The core carries the bristles and rubber blades of a robot vacuum's main brush.

- Four strips, two of bristle and two of rubber, alternate at 90°. Each has a back 4.2 mm wide and 1.6 thick, from radius 6.7 to 8.3. The necks are 2.0 mm (bristle) and 1.4 mm (rubber), and the tips reach radius 19.
- The strips go in before the ends are closed, and must not pull out in use.
- End plugs: square spigots of 9.55 mm, 8 mm long, one of which drives the brush. Their round shields, 23.6 mm across, stand 152 mm apart; the core fills that length and stays within their diameter.
- Drive: 0.06 N·m at 1,200 rpm, 0.2 N·m when something jams.
- It meets hair, grit and some damp.
- One per robot, 60,000 a year.

Everything this part holds runs straight from end to end, so one constant section does the whole job. It is extruded in ABS and sawn to 152 mm. A moulded core of this length would need draft, and the strips would then fit tightly at one end and loosely at the other.

Four T-slots, 4.4 mm wide and 1.8 deep at the foot, take the strips' backs with 0.1 mm of play a side. Their 2.2 mm necks let the bristles' 2.0 mm through. A jam of 0.2 N·m puts 10.5 N on a tip at radius 19, which the lips hold along the strip.

The outside is 20 mm, which leaves 9 mm of each strip free to bend and stays inside the shields.

The bore is 9.6 mm square, so the plug drives by shape and not by its bond alone. Its flats face the slots, leaving 1.8 mm of wall between them.

CAD program (CadQuery, mm):

```python
"""Roller core. Extruded: blades and bristle strips slide into its four T-slots, and the plugs shut them in."""

import cadquery as cq

THIN = 2.0
ROLLER_X = (-68.0, 88.0)
CORE_D = 20.0
T_NECK, T_FOOT, T_ROOT_R, CORE_BORE = 2.2, (4.4, 1.8), 6.6, 9.6

CORE_L = ROLLER_X[1] - ROLLER_X[0] - 2 * THIN


def t_section(play, neck, tip):
    """A foot that fills a slot of the core less the play, and a neck that runs out along +x to a radius."""
    half, r0, r1 = T_FOOT[0] / 2 - play, T_ROOT_R + play, T_ROOT_R + T_FOOT[1] - play
    upper = [(r0, half), (r1, half), (r1, neck / 2), (tip, neck / 2)]
    return [*[(x, -y) for x, y in upper], *reversed(upper)]


result = cq.Workplane("XY").circle(CORE_D / 2).rect(CORE_BORE, CORE_BORE).extrude(CORE_L)

slot = cq.Workplane("XY").polyline(t_section(0, T_NECK, CORE_D)).close().extrude(CORE_L)
for a in range(0, 360, 90):
    result = result.cut(slot.rotate((0, 0, 0), (0, 0, 1), a))
```
